Design the piston of a double-acting air cylinder with a hard-anodised 20 mm bore, working at up to 1.0 MPa. From its front end, where a 2 mm retainer is clamped on, it must carry a ring magnet 19 × 13 × 4 mm, then a rubber seal with a 14.2 mm bore and a foot 1.7 mm wide, then a urethane bumper 17.5 × 13.2 × 3 mm, whose 0.8 mm lip has an 11.9 mm bore and whose free end rests on the cylinder's floor at 12.0 mm. The rod's 6.03 mm spigot passes through the middle and is staked over at the back with a 7.6 mm head; stops load the joint with 1300 N, the magnet must not be squeezed, and 50,000 pistons are made a year.

The piston is turned from 6061-T6, so hub, lands, groove and reamed bore share one chucking and run true. It is light, and slides greased on the hard coat.

The hub is 12.8 mm across and 4.2 mm long. It is 0.2 mm longer than the magnet, so the retainer clamps on aluminium and stop loads pass the brittle ring by. Two 19.9 mm lands guide the piston and back the seal, which sits in a groove 14.4 mm in diameter and 2 mm wide.

The back face lies at 9.0 mm, one bumper's thickness from the floor. From it stands a 13 mm boss with a 12 mm neck, over which the bumper's lip snaps. The boss is 1.9 mm high and so leaves the bumper 1.1 mm to squeeze before metal meets. A shallow pocket with a 0.8 mm countersink takes the staked head inside the boss.

CAD program (CadQuery, mm):

```python
"""Piston. z runs rearward from the front face of the cylinder, which is LENGTH long; the piston's own front end lies at z = 30.5."""

import cadquery as cq

BORE = 20
EDGE = 0.3  # chamfer on mouths and ends
LENGTH = 46.5
FLOOR_Z = LENGTH - 4  # the bore is blind, and the rear bumper lands on its floor
BUMPER_L = 3
STUD_D, STUD_L, STUD_NECK_D, STUD_NECK_L = 13, 1.9, 12, 1
PISTON_L = 14  # with retainer and bumper
RETAINER_Z = FLOOR_Z - PISTON_L
RETAINER_L = 2
MAGNET_BORE = 13
MAGNET_L = 4
HUB_D, HUB_Z, HUB_L = MAGNET_BORE - 0.2, RETAINER_Z + RETAINER_L, MAGNET_L + 0.2
PISTON_D, PISTON_Z = BORE - 0.1, HUB_Z + HUB_L
PISTON_GROOVE_D, PISTON_GROOVE_W, PISTON_GROOVE_Z = 14.4, 2, PISTON_Z + 1.5
PISTON_BACK = FLOOR_Z - BUMPER_L  # 0.5 ahead of the cylinder's rear port, whose edge is at z = 40
PISTON_END = PISTON_BACK + STUD_L
POCKET_D, POCKET_Z = 10, FLOOR_Z - 1.5
SPIGOT_D = 6
RIVET_D = 7.6
RIVET_CONE = (RIVET_D - SPIGOT_D) / 2

groove = (
    cq.Workplane("XY", origin=(0, 0, PISTON_GROOVE_Z))
    .circle(BORE / 2)
    .circle(PISTON_GROOVE_D / 2)
    .extrude(PISTON_GROOVE_W)
)

piston = (
    cq.Workplane("XY", origin=(0, 0, HUB_Z))
    .circle(HUB_D / 2)
    .extrude(HUB_L)
    .faces(">Z")
    .workplane()
    .circle(PISTON_D / 2)
    .extrude(PISTON_BACK - PISTON_Z)
    .faces(">Z")
    .edges()
    .chamfer(EDGE)
    # grooved boss that holds a bumper
    .faces(">Z")
    .workplane()
    .circle(STUD_NECK_D / 2)
    .extrude(STUD_NECK_L)
    .faces(">Z")
    .workplane()
    .circle(STUD_D / 2)
    .extrude(STUD_L - STUD_NECK_L)
    .faces(">Z")
    .edges()
    .chamfer(EDGE)
    .cut(groove)
    # spigot bore, with a pocket and a cone for the rivet
    .faces(">Z")
    .workplane()
    .cboreHole(SPIGOT_D, POCKET_D, PISTON_END - POCKET_Z)
    .edges(cq.selectors.RadiusNthSelector(0))
    .edges(">Z")
    .chamfer(RIVET_CONE)
    .faces("<Z")
    .edges()
    .chamfer(EDGE)
)

result = piston
```
